- Top plate of a wash cabinet. A welded stainless tank hangs under it, with about 2.7 l of water in its bath, and has to be open from above.
- Datum: x from the machine's middle, y back from the cabinet's front, z up from the bench.
- Cabinet walls: outsides at x = -426 and -86, and at y = 0. They end at z = 312, but the right one at 293 from y = 46 back, where the drip tray passes; it doesn't carry the plate there. Behind stands a portal at y = 365.
- M4 threads in the front wall's flange at (-412, 21) and (-100, 21).
- A tab of the back wall stands up at x -144 to -124, y 363.8 to 365. It sets the tank's sideways place: probes dip into wells with 3.5 to spare a side.
- Tank: inside x -311 to -116, y 48 to 338.
- A drip tray slides beneath, its top at z = 309.
- Water, solvent, wiping hands. 60 a year.

A tray slides 3 mm below the right edge, so no stiffening fold fits there, and the plate itself is 3 mm thick. It is laser cut from brushed 304, which resists the splashes bare and welds to the stainless tank.

The opening equals the tank's inside, 195 × 290 mm, so the tank's walls butt under its edge and no ledge holds liquid. The narrowest strip left beside it, at the back, is 27 mm, and 25.6 mm at the notch.

A notch 20.4 mm wide fits the 20 mm tab and holds the plate within 0.2 mm each way, far inside the 3.5 mm the probes have. Two 4.5 mm holes at the front take the screws.

The plate overhangs the front and left walls by 4 mm and the right one by 2. Its rim is chamfered 0.3 mm on both faces, and the opening on top, where hands reach. Tank and top are passivated together after welding.

The part in CadQuery (millimetres):

```python
"""Cabinet top."""

import cadquery as cq

SKIN = 1.2
PLATE = 3
EDGE_BREAK = 0.3  # a chamfer where hands meet a flat plate's cut edge
HALF = 426
OVERHANG = 4
PORTAL_Y = 365
CABINET_X, CABINET_Z = -86, 312
TOP_SCREWS = [(-412, 21), (-100, 21)]
TOP_TAB_X, TOP_TAB_W, TOP_TAB_PLAY = -134, 20, 0.4  # a tab of the back wall locates the top, and the wells with it
TANK_X = (-311, -116)
TANK_Y = (48, 338)
CLEAR = {3: 3.4, 4: 4.5, 5: 5.5, 6: 6.6}


def pad(centre, w, h):
    """A rectangular plate, standing on the cabinet's top plane."""
    return cq.Workplane("XY", origin=(*centre, CABINET_Z)).box(w, h, PLATE, centered=(True, True, False))


left, right = -HALF - OVERHANG, CABINET_X + 2

# The plate, with the notch for the back wall's tab
outline = pad(((left + right) / 2, (PORTAL_Y - OVERHANG) / 2), right - left, PORTAL_Y + OVERHANG).edges("|Z").fillet(3)
notch = pad((TOP_TAB_X, PORTAL_Y), TOP_TAB_W + TOP_TAB_PLAY, 2 * SKIN + TOP_TAB_PLAY)
top = outline.cut(notch).faces("<Z or >Z").edges().chamfer(EDGE_BREAK)

# The tank's window, its edge broken on the upper side only
window = (
    pad((sum(TANK_X) / 2, sum(TANK_Y) / 2), TANK_X[1] - TANK_X[0], TANK_Y[1] - TANK_Y[0])
    .edges("|Z")
    .fillet(2)
)
around_window = cq.selectors.BoxSelector(
    (TANK_X[0] - 1, TANK_Y[0] - 1, CABINET_Z + PLATE - 1),
    (TANK_X[1] + 1, TANK_Y[1] + 1, CABINET_Z + PLATE + 1),
)
top = top.cut(window).faces(">Z").edges(around_window).chamfer(EDGE_BREAK)

# Screw holes
screws = (
    cq.Workplane("XY", origin=(0, 0, CABINET_Z))
    .pushPoints(TOP_SCREWS)
    .circle(CLEAR[4] / 2)
    .extrude(PLATE)
)

result = top.cut(screws)
```
